- Carries the right hip's ball joint, and lets the leg swing out 0 to 35° about a fore-and-aft pin.
- Datum: pin axis, bracket's middle; forward, up, outward.
- Pin: 8 mm, 70 long. It runs in two lugs of 8 mm radius, with 56 mm between their thrust flanges and 72 over all.
- The bracket's flat underside, 10.4 above the axis, must stop the swing both ways. It reaches 8 inboard and 6.5 outboard.
- Ball centre: 45 back, 35 down, 12 inboard. Its rod end rises forward at 45°; its end face is 36 from the ball, with 14 mm flats and an M8 thread inside.
- Return spring round the pin: 2 mm wire, 13.5 outside, from 2.5 to 21.3 forward. Its front leg points down into this part, 20.3 forward and 5.75 inboard.
- The raised thigh needs room ahead and inboard.
- Load: 1,000 N up at the ball.
- Outdoors; 100 a year.

Seats at several angles in one small, highly loaded piece call for milling, from 7075-T6, then anodising. The core is 55.8 mm long, 0.2 less than the gap between the flanges. A 2.7 mm skin on the outer side runs on to 72 mm and covers the lugs.

The top has two flats, both 10.4 mm from the pin axis. One is level and stops the block upright; the other slopes at 35° and stops the outward swing. The ball lies inboard, so load gives 1,000 × 12 mm = 12 N m toward the upright stop.

The rod end's flats sit in a pocket 14.2 mm wide, which keeps the eye from turning. An M8 screw clamps it through 8 mm of metal, against 1,000 × 36 × sin 45° = 25 N m of bending. A pocket open at the top takes the spring, and a 2.2 mm hole its leg. An M4 set screw holds the pin. The corner ahead and inboard is cut away for the thigh.

The model, in FreeCAD:

```python
"""Right swing block. Swings outward on its pin. Its spring keeps it on the upright stop while the leg hangs; the ball lies inboard
of the pin, so load presses it on the same stop."""

import math
import FreeCAD as App
import Part
from FreeCAD import Vector

SWING_OUT = 35  # the hip block stands upright on its stop; the leg swings inward in its ball
PLAY = 0.2  # in all, of the core between the flanges and of the rod end's flats in their pocket
LEAD_IN = 0.4
SLIP = 0.05
FEMALE_REACH = 36
FEMALE_FLATS = 14
BRACKET_W = 72
SWING_Y = 35
SWING_PIN = 8
PIN_SCREW_X = -4
LUG_W = 7
FLANGE_T = 1
SWING_STOP = 10.4
BLOCK_OUT, BLOCK_IN, BLOCK_DOWN, BLOCK_SKIN, BLOCK_CORNER = 11, 20.5, 14, 2.7, 4
BLOCK_STEP = (-3, -10)  # ahead and inboard of this the block is cut away for the raised thigh
BLOCK_CORE = BRACKET_W / 2 - LUG_W - FLANGE_T - PLAY / 2
BALL_BACK, BALL_IN, ROD_ANGLE = 45, 12, 45  # hip ball behind the bracket's middle, and inboard of the pin; slope of its shank
ROD_SEAT_L = 19
ROD_GRIP = 8
ROD_BOLT_HOLE = 8.4
ROD_HEAD_BORE = 14
COIL_R = 5.75
COIL_PITCH = 2.1
COIL_TURNS = 8
COIL_X = 3.5
COIL_HOLE = 2.2
COIL_POCKET = (23, 15, 2.7)
COIL_L = COIL_TURNS * COIL_PITCH
X, Y, Z = Vector(1, 0, 0), Vector(0, 1, 0), Vector(0, 0, 1)


def drill(part, place, d, depth, lead_in=0.0):
    """Cuts a hole from a place down along its -z."""
    hole = Part.makeCylinder(d / 2, depth, Vector(0, 0, -depth))
    part = part.cut(hole.transformed(place.toMatrix()))
    if lead_in:
        cone = Part.makeCone(d / 2, d / 2 + lead_in, lead_in, Vector(0, 0, -lead_in))
        part = part.cut(cone.transformed(place.toMatrix()))
    return part


def rounded_block(length, width, radius, height):
    """A block on XY, centred on the z axis, with its upright edges rounded."""
    box = Part.makeBox(length, width, height, Vector(-length / 2, -width / 2, 0))
    return box.makeFillet(radius, [e for e in box.Edges if e.BoundBox.ZLength > height / 2])


ROD_SEAT = (App.Placement(Vector(-BALL_BACK, -SWING_Y, -BALL_IN), App.Rotation(Z, -ROD_ANGLE))
            * App.Placement(Vector(0, FEMALE_REACH, 0), App.Rotation(X, 90)))
ROD_HEAD = ROD_SEAT * App.Placement(Vector(0, 0, -ROD_GRIP), App.Rotation(X, 180))
BLOCK_LEG_HOLE = App.Placement(Vector(COIL_X + COIL_L, -BLOCK_DOWN, -COIL_R), App.Rotation(X, 90))
PIN_SCREW = App.Placement(Vector(PIN_SCREW_X, -BLOCK_DOWN, 0), App.Rotation(X, 90))


def stop_face(z, angle):
    return (z, (SWING_STOP - z * math.sin(math.radians(angle))) / math.cos(math.radians(angle)))


half = BRACKET_W / 2
section = [  # (depth, height)
    (-BLOCK_IN, -BLOCK_DOWN), (BLOCK_OUT, -BLOCK_DOWN), stop_face(BLOCK_OUT, SWING_OUT), stop_face(7, SWING_OUT),
    stop_face(-2, 0), stop_face(-BLOCK_IN, 0),
]
wire = Part.makePolygon([Vector(-half, y, z) for z, y in section + section[:1]])
block = Part.Face(wire).extrude(Vector(BRACKET_W, 0, 0))
block = block.makeFillet(BLOCK_CORNER, [
    e for e in block.Edges if e.BoundBox.YMax < -BLOCK_DOWN + 0.01 and e.BoundBox.XLength < 0.01
])
for x0, x1 in ((-half, -BLOCK_CORE), (BLOCK_CORE, half)):
    block = block.cut(Part.makeBox(x1 - x0, 2 * SWING_Y, BLOCK_OUT - BLOCK_SKIN + BLOCK_IN, Vector(x0, -SWING_Y, -BLOCK_IN)))
block = block.cut(Part.makeBox(BRACKET_W, BRACKET_W, BLOCK_IN, Vector(BLOCK_STEP[0], -half, BLOCK_STEP[1] - BLOCK_IN)))
coil_place = App.Placement(Vector(COIL_X + COIL_L / 2, -COIL_POCKET[1] / 2, 0), App.Rotation(X, -90))
block = block.cut(rounded_block(*COIL_POCKET, SWING_Y).transformed(coil_place.toMatrix()))
block = drill(block, App.Placement(Vector(BLOCK_CORE, 0, 0), App.Rotation(Y, 90)), SWING_PIN + SLIP, 2 * BLOCK_CORE, LEAD_IN)
block = drill(block, BLOCK_LEG_HOLE, COIL_HOLE, BLOCK_DOWN)
block = drill(block, PIN_SCREW, 4, BLOCK_DOWN)  # a set screw holds the pin
# takes the rod end's flats, and keeps its eye upright
block = block.cut(rounded_block(ROD_SEAT_L, FEMALE_FLATS + PLAY, 3.3, ROD_SEAT_L).transformed(ROD_SEAT.toMatrix()))
block = drill(block, ROD_HEAD * App.Placement(Vector(0, 0, SWING_Y), App.Rotation()), ROD_HEAD_BORE, SWING_Y)
block = drill(block, ROD_SEAT, ROD_BOLT_HOLE, ROD_GRIP)

result = block.removeSplitter()
Part.show(result)
```
